The suspension of a six-wheeled robot turns on 24 pins like this, all alike. With 200 robots a year, that is 4,800.

What the pin meets, measured along its axis from the middle:

- Two flanged composite bushes, 16 mm bore and 12 mm long, centred at ±63.5 mm. Their outer faces lie at ±69.5 mm.
- The two steel cheeks of a suspension arm, 140.3 mm apart inside, each with an 8.4 mm hole on the axis. The pin must turn with the arm, never in its cheeks.
- On half of the pins, a shock absorber's 20 mm wide eye at the middle. It turns on the pin in acetal bushes of 16.2 mm bore.

The arm pulls with up to 3.5 kN across both bushes. The shock presses with up to 2.3 kN in a jolt. The joint swings through 40°, in mud and water and without grease.

Turning in thin sheet cheeks would soon wear their holes, so the pin is a sleeve: an M8 bolt passes through its 8.5 mm bore and clamps it end-on between the cheeks. All movement then takes place in the bushes. At 140 mm it is 1 mm longer than the bushes' outer faces are apart, so the clamped arm still swings freely.

The worst bending comes from the shock: 1,150 N × 58.5 mm = 67 N m, or 183 MPa in the hollow section. Mild steel would leave little margin for a load that repeats, so I choose 42CrMo4. If arm and shock press together, each bush carries at most (3,500 + 2,300) / 2 = 2,900 N, or 15 MPa on 16 by 12 mm.

The sleeve is turned, hard chromed and then ground to 15.96 mm over the chrome, because the dry bushes need a smooth surface that doesn't rust. Chamfers of 0.5 mm at both ends keep it from cutting the bush linings as it slides in.

CAD program (build123d, mm):

```python
"""Pivot pin. A sleeve, which the through bolt clamps between the arm's bare cheeks."""

import math
from build123d import *

LEAD = 0.5  # lead-in chamfer
LEG_W = 137
PIN_D = 16
PIN_BORE = 8.5
BUSH_WALL = 1
END_PLAY = 1
PIN_L = LEG_W + 2 * BUSH_WALL + END_PLAY


def outline(points, plane=Plane.XY):
    """A polygon; a third number in a point rounds that corner."""
    with BuildSketch(plane) as shape:
        corners = [p[:2] for p in points]
        clockwise = sum(a[0] * b[1] - a[1] * b[0] for a, b in zip(corners, corners[1:] + corners[:1])) < 0
        Polygon(*(corners[::-1] if clockwise else corners), align=None)
        for x, y, radius in (p for p in points if len(p) == 3):
            fillet(shape.vertices().sort_by_distance((x, y))[0], radius)
    return shape.sketch


def chamfered(points):
    """The corners of a turned section (radius, z); a third number in a point chamfers that corner."""
    corners = []
    for before, point, after in zip(points[-1:] + points, points, points[1:] + points[:1]):
        if len(point) == 2:
            corners.append(point)
            continue
        for other in (before, after):
            share = point[2] / math.dist(point[:2], other[:2])
            corners.append((point[0] + (other[0] - point[0]) * share, point[1] + (other[1] - point[1]) * share))
    return corners


def turned(points):
    return outline(chamfered(points), Plane.XZ)


def pivot_pin_section():
    radius, bore = PIN_D / 2 - 0.02, PIN_BORE / 2
    return [(bore, -PIN_L / 2), (radius, -PIN_L / 2, LEAD), (radius, PIN_L / 2, LEAD), (bore, PIN_L / 2)]


with BuildPart() as pin:
    revolve(turned(pivot_pin_section()))

result = pin.part
```
